Between a servo motor's housing and its encoder chamber, one part must carry the rear bearing, a 12 N·m brake and the encoder's anchor, and keep brake dust from the encoder. Take the housing's rear face as zero, rearward positive, angles seen from the rear. The housing is 112 mm square outside, with two flutes 3.5 mm deep in each of its left and right sides, and corners cut back to 35.5 mm from the centre lines to clear the motor's mounting screws; the part continues this outline. The housing has a 100 mm bore, M6 threads on a 56 mm radius at 60, 120, 210 and 330°, and a 4 mm dowel at x -19, y -51.5. The bearing (47 x 14 mm, 112 N) starts at -9 and floats, with a 2 mm spring behind it. The brake seats at -7 on a 56 mm pilot, with M4 screws on a 35 mm radius at 30, 150 and 270°. A cover with a 100 mm bore meets the part at 19, with M5 screws at (±50, 30) and (±30, -50). At 15, on a 38 mm radius, come M3 screws at 0 and 180° and an M4 earth screw at 50°. Leads pass on a 40 mm radius: three of 3 mm at 75, 90 and 105°, and a thin pair each at 210° (1.3 mm leads) and 330° (1 mm leads). Each group has a silicone grommet, 3 mm thick with three 3 mm holes. Yearly need: 3,000.

Most of these interfaces are small seats at different depths, joined by little metal. A gravity die casting in A356 gives that shape directly; turning then finishes the round seats. Housing spigot, bearing bore and brake pilot are all cut from the front in one clamping, which makes them true to each other; the cover's spigot follows from the rear.

A 4 mm web at 7 to 11 mm separates brake from encoder. The bearing hub stands forward from it, bored 47.02 mm so that the outer ring can slide, and its outside is the brake's pilot. Three bosses take the brake screws, and ribs tie them to the rim, which stiffens them against the brake's torque.

Each face has a spigot with an O-ring groove, 7 mm long toward the housing and 5.5 mm toward the cover. Three curved windows, 10 mm wide, pass the leads. Open, they would let brake dust through, so a grommet is squeezed into each. The two grommets with thin pairs use only their middle hole, and the pairs fill just 38 and 22% of it. Once the leads are through, the gaps round both pairs and the other four holes must be filled with neutral-cure silicone sealant. The M6 heads sink 7 mm, 1 mm below the cover's joint. Bosses bring the encoder and earth threads up to 15 mm.

The part in FreeCAD (millimetres):

```python
"""Rear shield."""

import math
import FreeCAD as App
import Part
from FreeCAD import Vector

BODY = 112
RELIEF, RELIEF_R = 35.5, 8  # the corners are cut back to this, for the mounting screws
FLUTE_Y, FLUTE_R, FLUTE_DEPTH = 17, 12, 3.5
EDGE_R = 1.5
DRAFT, CORE_DRAFT = 1, 2
STOCK = 1.2  # on the machined faces of the gravity die castings
CAST_R = 1.5  # in their inside corners
LEAD = 0.5
TIE_R, TIE_ANGLES = 56, (60, 120, 210, 330)  # M6 screws into both ends of the housing
TIE_HOLE = 6.6
RIB_T = 3.5
BORE_D = 100
SPIGOT_D, SPIGOT_L, SPIGOT_INNER_R = 99.92, 7, 46
GLAND_D, GLAND_W, GLAND_OFF = 96.8, 2.8, 1.2
REAR_DOWEL = (-19, -51.5)
DOWEL_IN = 6
DOWEL_HOLE = 4.1
SHIELD_T, SHIELD_SINK_D, SHIELD_SINK = 19, 11, 7
REAR_SPIGOT_L = 5.5
WEB_Z, WEB_T, WEB_HOLE_D = 7, 4, 36
REAR_BEARING = (20, 28.6, 47, 14)  # 6204-2RS
WAVE_GAP = 2
HUB_END_Z = WEB_Z - WAVE_GAP - REAR_BEARING[3]
BRAKE_PILOT_D, BRAKE_PILOT_H = 56, 2
BRAKE_SEAT_Z = HUB_END_Z + BRAKE_PILOT_H
BOSS_D, BOSS_R, BOSS_Z = 9, 38, 15
TETHER_ANGLES, EARTH_ANGLE = (0, 180), 50
WINDOW_ANGLES, WINDOW_R, WINDOW_W, WINDOW_SPAN = (90, 210, 330), 39.5, 10, 34
COVER_SCREW_XY = ((50, 30), (-50, 30), (30, -50), (-30, -50))
COVER_SCREW_D = 5
COVER_THREAD = 11.5
BRAKE_SCREW_R = 35
BRAKE_SCREW_ANGLES = (30, 150, 270)
BRAKE_SCREW_D = 4
BRAKE_THREAD = 11
ORIGIN, X_DIR, Z_DIR = Vector(0, 0, 0), Vector(1, 0, 0), Vector(0, 0, 1)


def polar(radius, angle):
    return radius * math.cos(math.radians(angle)), radius * math.sin(math.radians(angle))


def ring_of(radius, angles, z=0):
    return [Vector(*polar(radius, angle), z) for angle in angles]


def slope(length, angle=CORE_DRAFT):
    return length * math.tan(math.radians(angle))


def section(*points):
    """A half section through the Z axis, from (radius, z) corners."""
    corners = [Vector(r, 0, z) for r, z in points]
    return Part.Face(Part.makePolygon(corners + corners[:1]))


def revolve(face):
    return face.revolve(ORIGIN, Z_DIR, 360)


def arc_wire(arcs, z, inset=0):
    """A closed outline of arcs (x, y, radius, start, end), joined by lines where they don't meet."""
    spans = []
    for x, y, r, start, end in arcs:
        radius = r - inset if end > start else r + inset
        spans.append([Vector(x, y, z) + Vector(*polar(radius, a), 0) for a in (start, (start + end) / 2, end)])
    edges = []
    for span, following in zip(spans, spans[1:] + spans[:1]):
        edges.append(Part.Arc(*span).toShape())
        if span[2].distanceToPoint(following[0]) > 0.001:
            edges.append(Part.LineSegment(span[2], following[0]).toShape())
    return Part.Wire(edges)


def drafted(arcs, z, height, angle):
    """An outline raised from z, leaning inward by the angle."""
    return Part.makeLoft([arc_wire(arcs, z), arc_wire(arcs, z + height, slope(height, angle))], True, True)


def around(shape, angles):
    return [shape.rotated(ORIGIN, Z_DIR, angle) for angle in angles]


def drilled(diameter, depth, point=140):
    """A drilled hole from z = 0 downward, with its point."""
    r = diameter / 2
    return revolve(section((0, 0), (r, 0), (r, -depth), (0, -depth - r / math.tan(math.radians(point / 2)))))


PITCH = {3: 0.5, 4: 0.7, 5: 0.8, 6: 1}


def tap_drill_depth(size, thread):
    return thread + 3 * PITCH[size]


def tapped_hole(size, thread):
    hole = drilled(size - PITCH[size], tap_drill_depth(size, thread))
    return hole.fuse(Part.makeCylinder(size / 2, thread, Vector(0, 0, -thread)))


def body_outline():
    """The section that housing, rear shield and cover flange share."""
    edge = BODY / 2 - EDGE_R
    flute_x = BODY / 2 + FLUTE_R - FLUTE_DEPTH
    lean = math.degrees(math.acos((flute_x - edge) / (FLUTE_R + EDGE_R)))
    rise = (FLUTE_R + EDGE_R) * math.sin(math.radians(lean))
    quarter = [
        (edge, FLUTE_Y - rise, EDGE_R, 0, lean),
        (flute_x, FLUTE_Y, FLUTE_R, 180 + lean, 180 - lean),
        (edge, FLUTE_Y + rise, EDGE_R, -lean, 0),
        (edge, RELIEF - EDGE_R, EDGE_R, 0, 90),
        (RELIEF + RELIEF_R, RELIEF + RELIEF_R, RELIEF_R, 270, 180),
        (RELIEF - EDGE_R, edge, EDGE_R, 0, 90),
    ]
    half = quarter + [(-x, y, r, 180 - end, 180 - start) for x, y, r, start, end in reversed(quarter)]
    return half + [(-x, -y, r, start + 180, end + 180) for x, y, r, start, end in half]


def corners_at(shape, z, inner_r, outer_r):
    """The edges that lie in the plane z, between two radii."""
    return [e for e in shape.Edges
            if all(abs(p.z - z) < 0.001 and inner_r < math.hypot(p.x, p.y) < outer_r for p in e.discretize(5))]


def spigot_line(root, way, length):
    """A spigot with its O-ring gland and lead-in, from the joint face at z = root to its tip."""
    r, g = SPIGOT_D / 2, GLAND_D / 2
    steps = [(r, 0), (r, GLAND_OFF), (g, GLAND_OFF), (g, GLAND_OFF + GLAND_W), (r, GLAND_OFF + GLAND_W), (r, length - LEAD), (r - LEAD, length)]
    return [(radius, root + way * along) for radius, along in steps]


def spigot_cut(root, way, length, inner_r):
    """What the lathe takes off a joint face and its spigot."""
    tip, clear = root + way * length, root + way * (length + 2)
    return section((BODY, root), *spigot_line(root, way, length), (inner_r, tip), (inner_r, clear), (BODY, clear))


def window_outline(width):
    """A window for leads in the shield's web; its middle lies toward +X."""
    r, a = width / 2, WINDOW_SPAN / 2
    return [
        (0, 0, WINDOW_R + r, -a, a),
        (*polar(WINDOW_R, a), r, a, a + 180),
        (0, 0, WINDOW_R - r, a, -a),
        (*polar(WINDOW_R, -a), r, 180 - a, 360 - a),
    ]


def rib_outline(z, grow=0):
    x, dx, dy = SPIGOT_INNER_R - 4, 5 + grow, RIB_T / 2 + grow
    corners = [Vector(x - dx, -dy, z), Vector(x + dx, -dy, z), Vector(x + dx, dy, z), Vector(x - dx, dy, z)]
    return Part.makePolygon(corners + corners[:1])


def shield_casting():
    spigot_r, seat_r = BORE_D / 2 + STOCK, REAR_BEARING[2] / 2 - STOCK
    front, back, web_back = -SPIGOT_L - STOCK, SHIELD_T + REAR_SPIGOT_L + STOCK, WEB_Z + WEB_T
    hub_r, hub_end = BRAKE_PILOT_D / 2 + STOCK, HUB_END_Z - STOCK
    casting = drafted(body_outline(), -STOCK, SHIELD_T + 2 * STOCK, DRAFT)
    casting = casting.fuse(revolve(section((0, front), (spigot_r, front), (spigot_r + 0.2, 0), (spigot_r + 0.2, SHIELD_T),
                                           (spigot_r, back), (0, back))))
    # Brake side and encoder side of the web
    casting = casting.cut(revolve(section((0, front), (SPIGOT_INNER_R, front), (SPIGOT_INNER_R - slope(WEB_Z - front), WEB_Z), (0, WEB_Z))))
    casting = casting.cut(revolve(section((0, back), (SPIGOT_INNER_R, back), (SPIGOT_INNER_R - slope(back - web_back), web_back), (0, web_back))))
    # Bearing hub
    casting = casting.fuse(revolve(section((0, hub_end), (hub_r, hub_end), (hub_r + slope(WEB_Z - hub_end), WEB_Z), (0, WEB_Z))))
    casting = casting.removeSplitter()
    casting = casting.makeFillet(CAST_R, corners_at(casting, WEB_Z, 0, BODY) + corners_at(casting, web_back, 0, BODY))
    # Brake bosses on ribs
    slot = [(BRAKE_SCREW_R, 0, BOSS_D / 2, -90, 90), (BRAKE_SCREW_R - 5, 0, BOSS_D / 2, 90, 270)]
    boss = drafted(slot, BRAKE_SEAT_Z - STOCK, WEB_Z - BRAKE_SEAT_Z + STOCK + 1, -CORE_DRAFT)
    casting = casting.fuse(around(boss, BRAKE_SCREW_ANGLES)).removeSplitter()
    rib = Part.makeLoft([rib_outline(0), rib_outline(WEB_Z + 1, slope(WEB_Z + 1))], True, True)
    casting = casting.fuse(around(rib, BRAKE_SCREW_ANGLES)).removeSplitter()
    casting = casting.cut(revolve(section((0, hub_end), (seat_r + 0.2, hub_end), (seat_r - 0.3, WEB_Z - STOCK), (WEB_HOLE_D / 2, WEB_Z - STOCK),
                                          (WEB_HOLE_D / 2 - 0.2, web_back), (0, web_back))))
    casting = casting.makeFillet(CAST_R, corners_at(casting, WEB_Z - STOCK, WEB_HOLE_D / 2 + 1, seat_r))
    # Bosses for the tether and the earth screw
    foot = web_back - 1
    height = BOSS_Z + STOCK - foot
    casting = casting.fuse([Part.makeCone(BOSS_D / 2 + slope(height, 3), BOSS_D / 2, height, p)
                            for p in ring_of(BOSS_R, (*TETHER_ANGLES, EARTH_ANGLE), foot)]).removeSplitter()
    # Windows for the leads
    window = drafted(window_outline(WINDOW_W), WEB_Z - CAST_R, WEB_T + 2 * CAST_R, CORE_DRAFT)
    casting = casting.cut(around(window, WINDOW_ANGLES))
    # Cored screw sinks
    sink_r = SHIELD_SINK_D / 2 - 1.2
    return casting.cut([Part.makeCone(sink_r - slope(SHIELD_SINK, 3), sink_r, SHIELD_SINK, p)
                        for p in ring_of(TIE_R, TIE_ANGLES, SHIELD_T + STOCK - SHIELD_SINK)])


def shield_hub_line():
    """Brake seat, brake pilot and bearing seat, from the outside inward."""
    pilot_r, seat_r, end = BRAKE_PILOT_D / 2 - 0.02, REAR_BEARING[2] / 2 + 0.01, HUB_END_Z
    return [(SPIGOT_INNER_R - 3, BRAKE_SEAT_Z), (pilot_r, BRAKE_SEAT_Z), (pilot_r, end + LEAD), (pilot_r - LEAD, end),
            (seat_r + LEAD, end), (seat_r, end + LEAD), (seat_r, WEB_Z), (WEB_HOLE_D / 2 - 1, WEB_Z)]


shield = shield_casting()
shield = shield.cut(revolve(spigot_cut(0, -1, SPIGOT_L, SPIGOT_INNER_R - 3)))
shield = shield.cut(revolve(spigot_cut(SHIELD_T, 1, REAR_SPIGOT_L, SPIGOT_INNER_R - 3)))
shield = shield.cut(revolve(section(*shield_hub_line(), (0, WEB_Z), (0, -SHIELD_T), (SPIGOT_INNER_R - 3, -SHIELD_T))))
for p in ring_of(TIE_R, TIE_ANGLES):
    shield = shield.cut(Part.makeCylinder(TIE_HOLE / 2, SHIELD_T + 2, p - Z_DIR))
    shield = shield.cut(Part.makeCylinder(SHIELD_SINK_D / 2, SHIELD_SINK + 1, p + Z_DIR * (SHIELD_T - SHIELD_SINK)))
cover_hole = tapped_hole(COVER_SCREW_D, COVER_THREAD)
shield = shield.cut([cover_hole.translated(Vector(x, y, SHIELD_T)) for x, y in COVER_SCREW_XY])
brake_hole = tapped_hole(BRAKE_SCREW_D, BRAKE_THREAD).rotated(ORIGIN, X_DIR, 180)
shield = shield.cut([brake_hole.translated(p) for p in ring_of(BRAKE_SCREW_R, BRAKE_SCREW_ANGLES, BRAKE_SEAT_Z)])
shield = shield.cut(drilled(DOWEL_HOLE, DOWEL_IN).rotated(ORIGIN, X_DIR, 180).translated(Vector(*REAR_DOWEL, 0)))
for size, angles in ((3, TETHER_ANGLES), (4, [EARTH_ANGLE])):
    for p in ring_of(BOSS_R, angles, BOSS_Z):
        shield = shield.cut(Part.makeCylinder(BOSS_D / 2 + 1, 2, p))
        shield = shield.cut(Part.makeCylinder(size / 2, BODY, p - Z_DIR * (BODY / 2)))

result = shield.removeSplitter()
Part.show(result)
```
